- Carries drive from a belt pulley to a small mitre gear in a robot wrist.
- Positions along the axis, from the point where the two mitre gears' axes cross:
  - mitre gear, bore 8, from 7.8 to 20 mm; keyway for a 2 × 2 × 10 key; M3 set screw at 16, opposite the key
  - a shim behind the gear, 0.5 mm nominal, sets the mesh
  - ball bearings 608 (8 × 22 × 7) at 22 to 29 and 36 to 43
  - pulley, bore 8, from 43 to 54; 3 × 3 × 10 key; M3 set screw at 49, opposite the key
  - a cover at 57.8
- The gear pushes toward the bearings.
- Peak torque 1.44 N m, both ways; about 3,700 rpm.
- Grease at the gear end, dry at the pulley.
- 300 a year.

Gear, shim, bearings and pulley all have an 8 mm bore, so the shaft is 7.98 mm throughout, except for one collar. They slide on from both ends. For the bearings alone that is 0.02 mm too loose: the belt pulls one way while the shaft turns, so their inner rings would creep and wear it. I therefore have both rings bonded to the degreased shaft with retaining compound at assembly. It fills the 0.02 mm, must be kept out of the balls, and cures before the belt goes on.

The collar is Ø11 and 1.5 mm wide, from 20.5 to 22 mm. The gear bears on one side of it through the shim, and the first bearing's inner ring on the other. At Ø11 it touches only that inner ring.

Keys carry the torque. Their seats are sunk 1.2 and 1.8 mm. A flat 0.5 mm deep opposite each gives the set screw a seat, so its burr does not lock the part on. The weakest section is at the pulley, where a core of 7.98 − 1.8 − 0.5 = 5.68 mm remains: 16 × 1,440 / (π × 5.68³) = 40 MPa in shear. That reverses constantly, the belt's pull adds bending and the key seat a notch, so I use quenched and tempered 42CrMo4.

The shaft is turned against the tailstock, because it is slender, then milled and blackened. It ends at 55 mm, 2.8 mm short of the cover.

The part in CadQuery (millimetres):

```python
"""Pinion shaft, along Z from the gear to the pulley. The gears' axes cross at z = 34, so the brief's positions are z - 34."""

import cadquery as cq

LEAD_IN = 0.5
BEARING_FIT = 0.02
# DIN 6885 A: (wide, long)
PULLEY_KEY, BEVEL_KEY, KEY_SUNK = (3, 10), (2, 10), 0.6  # sunk in the shaft by this share of its width
FLAT = 0.5
J5_SHAFT_END = 89
J6_OFFSET = 34
SHIM = (14, 8, 0.5)
BEVEL_SHAFT, BEVEL_KEY_AT, BEVEL_SET, BEVEL_BACK, BEVEL_COLLAR = 8.5, 14.5, 16, 20, 22
COLLAR = 11
BELT_WIDE = 9
BEARING_608 = (8, 22, 7)
WRIST_BELT_Y = 78.5
# The inner rings of both bearings are bonded to the degreased shaft with retaining compound, as they would creep on it
PINION_SHAFT = BEARING_608[0] - BEARING_FIT
J6_PULLEY_SET = WRIST_BELT_Y + BELT_WIDE / 2
PULLEY_KEY_AT = J5_SHAFT_END - 1.5 - PULLEY_KEY[1] / 2

start = J6_OFFSET + BEVEL_SHAFT
collar_start = J6_OFFSET + BEVEL_BACK + SHIM[2]
collar_end = J6_OFFSET + BEVEL_COLLAR
r, collar_r = PINION_SHAFT / 2, COLLAR / 2


def key_seat(key, z):
    wide, long = key
    return (
        cq.Workplane("YZ", origin=(BEARING_608[0] / 2 - KEY_SUNK * wide, 0, z))
        .slot2D(long, wide, 90)
        .extrude(wide)
    )


# The turned shaft, with a lead-in at each end and at each side of the collar
shaft = (
    cq.Workplane("XZ")
    .polyline([
        (0, start),
        (r - LEAD_IN, start),
        (r, start + LEAD_IN),
        (r, collar_start),
        (collar_r - LEAD_IN, collar_start),
        (collar_r, collar_start + LEAD_IN),
        (collar_r, collar_end - LEAD_IN),
        (collar_r - LEAD_IN, collar_end),
        (r, collar_end),
        (r, J5_SHAFT_END - LEAD_IN),
        (r - LEAD_IN, J5_SHAFT_END),
        (0, J5_SHAFT_END),
    ])
    .close()
    .revolve(360, (0, 0, 0), (0, 1, 0))
)

# Flats for the set screws
flats = (
    cq.Workplane("YZ", origin=(FLAT - r, 0, 0))
    .pushPoints([(0, J6_OFFSET + BEVEL_SET), (0, J6_PULLEY_SET)])
    .rect(20, 6.6)
    .extrude(-2)
)

result = (
    shaft
    .cut(flats)
    .cut(key_seat(BEVEL_KEY, J6_OFFSET + BEVEL_KEY_AT))
    .cut(key_seat(PULLEY_KEY, PULLEY_KEY_AT))
)
```
